Design one hub that fixes every arm to the shaft of an outdoor disconnector. Each unit takes six: one for the hand lever, three for the arms that lift the blades, two for the end stops. At 600 units that is 3,600 a year.

The shaft measures 24.94 mm and has an 8 mm cross hole at each hub; take that hole's axis as datum. Arms and stops are steel plates, 6 or 8 mm thick, whose ends are hollowed to a radius of 19 mm. The arms sit centrally on the datum, square to the cross hole. The stops sit 11 mm to one side, at other angles. The hand lever is a flat plate across the hub's end, and there the bearing leaves 47 mm along the shaft.

One hub also runs with its end on a bush flange 35 mm across, pressed by up to 237 N. The worst torque is 300 N on the 285 mm lever, or 85 N m. Expect rain and 2,000 operations.

One plain sleeve can serve all six places if its length suits the stops, which sit off centre. I turn it from S235, which welds readily to the plates, and zinc-coat it after welding.

The outside is 38 mm, to fill the plates' hollow ends. The bore is 25 mm, 0.06 mm over the shaft, with a small lead at each mouth. An 8 mm cross hole at mid-length takes a spring pin through hub and shaft. The wall is 6.5 mm, so 85 N m presses the pin on it with 85 / 0.0315 = 2.7 kN a side, or 52 MPa over 8 x 6.5 mm.

The length is 35 mm. An 8 mm plate placed 11 mm off centre then starts 3 mm from the pin's hole and ends 2.5 mm before the hub's end, which leaves room for a weld on both sides. The turned end also gives the bush flange a square face to run on.

The part in OpenSCAD (millimetres):

```openscad
// Shaft hub.

$fn = 96;

SHAFT_D = 25;
HUB_D = 38;
HUB_L = 35;

// A round piece centred on z = 0. edge chamfers both ends; lead the mouths of the bore.
module sleeve(d, l, bore, edge = 0.5, lead = 0.5) {
    rotate_extrude()
        polygon([
            [bore / 2, -l / 2 + lead],
            [bore / 2 + lead, -l / 2],
            [d / 2 - edge, -l / 2],
            [d / 2, -l / 2 + edge],
            [d / 2, l / 2 - edge],
            [d / 2 - edge, l / 2],
            [bore / 2 + lead, l / 2],
            [bore / 2, l / 2 - lead]
        ]);
}

// A hole across the axis z.
module cross_hole(d, z, angle = 0) {
    translate([0, 0, z])
        rotate([0, 90, angle])
            cylinder(d = d, h = 200, center = true);
}

difference() {
    sleeve(HUB_D, HUB_L, bore = SHAFT_D, edge = 1, lead = 0.5);
    cross_hole(8, 0, 90);
}
```
